Wanted, 50,000 a year: the first wheel of a toy's clockwork, which turns at about 12 rpm and drives two pinions whose axes lie 11.4 mm from its own. The pinions have 9 teeth of module 0.4, with a 20° pressure angle and a profile shift of +0.4. The wheel sits on a brass hub with a seat of 5.04 mm and a flange of 5.8 mm behind it, and is pushed round by two opposite spring tongues, 1.3 mm wide, whose tips reach 0.5 mm past its front face at a radius of 6.2 mm; with the toy held still, they bring 39 N mm.

The centre distance fixes the teeth: 2 × 11.4 / 0.4 − 9 = 48. They take a shift of −0.4, which balances the pinions' +0.4, and 0.08 mm of backlash for a blanked edge.

Held still, the wheel passes 39 / 9.6 = 4.1 N. Even on one tooth of 0.6 mm sheet that is about 80 MPa, so plain mild steel will do, and the whole wheel can be pierced and blanked.

Eight holes of 3 mm at a radius of 6.2 mm catch the tongues. They are wide enough for a tip to drop in freely, and leave 1.7 mm between neighbours and 1.2 mm to the roots of the teeth.

The 5 mm bore grips the hub's seat by 0.04 mm. Its front edge is countersunk 0.3 mm, so that the hub's lip can be spread into it and end flush with the face on which the tongues slide.

CAD program (FreeCAD, mm):

```python
"""Main wheel."""

from math import acos, cos, degrees, pi, radians, sin, tan

import FreeCAD as App
import Part
from FreeCAD import Vector

MODULE, SHIFT, BACKLASH, PRESSURE_ANGLE = 0.4, 0.4, 0.08, 20
MAIN = (48, 9)
MAIN_T = 0.6
MAIN_SINK = 0.3
HUB_SEAT_D = 5
RATCHET_R = 6.2
RATCHET_HOLES = 8
RATCHET_HOLE_D = 3


def polar(r, angle):
    return Vector(r * cos(radians(angle)), r * sin(radians(angle)), 0)


def tip_radius(teeth, shift):
    return MODULE * (teeth / 2 + 1 + shift)


def gear(teeth, shift, backlash=0.0):
    """Outline of involute teeth, the first of them on +x."""
    alpha, pitch = radians(PRESSURE_ANGLE), MODULE * teeth / 2
    base, tip, root = pitch * cos(alpha), tip_radius(teeth, shift), pitch - MODULE * (1.25 - shift)
    involute = lambda r: tan(acos(base / r)) - acos(base / r)
    at_base = (MODULE * (pi / 2 + 2 * shift * tan(alpha)) - backlash) / (2 * pitch) + involute(pitch)
    low = max(base, root)
    flank = [(r, degrees(at_base - involute(r))) for r in (low, (2 * low + tip) / 3, tip)]
    foot, step, edges = flank[0][1], 360 / teeth, []
    for k in range(teeth):
        at = lambda r, angle: polar(r, k * step + angle)
        if low > root:
            edges.append(Part.makeLine(at(root, -foot), at(low, -foot)))
        edges.append(Part.Arc(*[at(r, -angle) for r, angle in flank]).toShape())
        edges.append(Part.makeLine(at(tip, -flank[2][1]), at(tip, flank[2][1])))
        edges.append(Part.Arc(*[at(r, angle) for r, angle in reversed(flank)]).toShape())
        if low > root:
            edges.append(Part.makeLine(at(low, foot), at(root, foot)))
        edges.append(Part.makeLine(at(root, foot), at(root, step - foot)))
    return Part.Face(Part.Wire(edges))


wheel = gear(MAIN[0], -SHIFT, BACKLASH).extrude(Vector(0, 0, MAIN_T))
wheel = wheel.cut(Part.makeCylinder(HUB_SEAT_D / 2, MAIN_T))
for i in range(RATCHET_HOLES):
    wheel = wheel.cut(Part.makeCylinder(RATCHET_HOLE_D / 2, MAIN_T, polar(RATCHET_R, i * 360 / RATCHET_HOLES)))
wheel = wheel.cut(Part.makeCone(HUB_SEAT_D / 2 + MAIN_SINK, HUB_SEAT_D / 2, MAIN_SINK))

result = wheel
Part.show(result)
```
